An above-knee prosthetic socket of sintered nylon has a floor 13.5 mm thick, and this part ties that floor to the metal plate under it without letting air leak into the suction socket. Taking the plate's upper face and its centre as datum, four M6 screws come up through the plate on a 36 mm square and reach 7 mm above it; the part may fill the floor's thickness within a 78 mm circle, and a foam pad lies on top. The leg's bending moment of 172 N·m can act in any direction, the screws must not loosen as the nylon creeps, and 1,000 are needed a year.

Nylon creeps under a screw's clamp load, so the clamping has to run through metal alone. I make a ring with four legs that pass through the floor and stand on the plate. The ring is 66 mm outside, 38 mm inside and 4 mm thick; the legs are 10 mm across and 9.5 mm long, so the top lies flush at 13.5 mm.

The worst moment acts across the diagonal: 172 N·m / 50.9 mm = 3.4 kN on one leg. Around the M6 thread a leg has 50 mm² of metal, so that adds 68 MPa to the screw's preload. Titanium grade 5 carries both and doesn't corrode from sweat.

The threads are blind. Full thread runs 8.5 mm deep for the screws' 7 mm, and the drill stops 2 mm under the top, so no air passes. The ring is turned, and the legs are tapped and then milled free. A 1 mm chamfer breaks the two upper edges.

The part in CadQuery (millimetres):

```python
"""Socket anchor. Bedded in epoxy, it shuts the floor air-tight: its threads are blind. Its legs stand on the metal plate under the floor, so the screws clamp metal alone."""

import cadquery as cq

PLATE_PITCH = 36
ANCHOR_D = 66
ANCHOR_BORE = 38
ANCHOR_T = 4
ANCHOR_LEG_D = 10
ANCHOR_LEG_L = 9.5
ANCHOR_THREAD_L = 8.5
PITCH = {1.6: 0.35, 2: 0.4, 3: 0.5, 4: 0.7, 5: 0.8, 6: 1, 8: 1.25, 10: 1.5}


def tapped(d, depth):
    """The stages of a blind tapped hole."""
    return (d, depth), (d - PITCH[d], depth + 3 * PITCH[d])


PLATE_SCREWS = cq.Workplane("XY").rarray(PLATE_PITCH, PLATE_PITCH, 2, 2)

anchor = (
    cq.Workplane("XY", origin=(0, 0, ANCHOR_LEG_L))
    .circle(ANCHOR_D / 2)
    .circle(ANCHOR_BORE / 2)
    .extrude(ANCHOR_T)
    .faces(">Z")
    .edges()
    .chamfer(1)
    .union(PLATE_SCREWS.circle(ANCHOR_LEG_D / 2).extrude(ANCHOR_LEG_L))
)
for d, depth in tapped(6, ANCHOR_THREAD_L):
    holes = cq.Workplane("XY").rarray(PLATE_PITCH, PLATE_PITCH, 2, 2).circle(d / 2).extrude(depth)
    anchor = anchor.cut(holes)

result = anchor
```
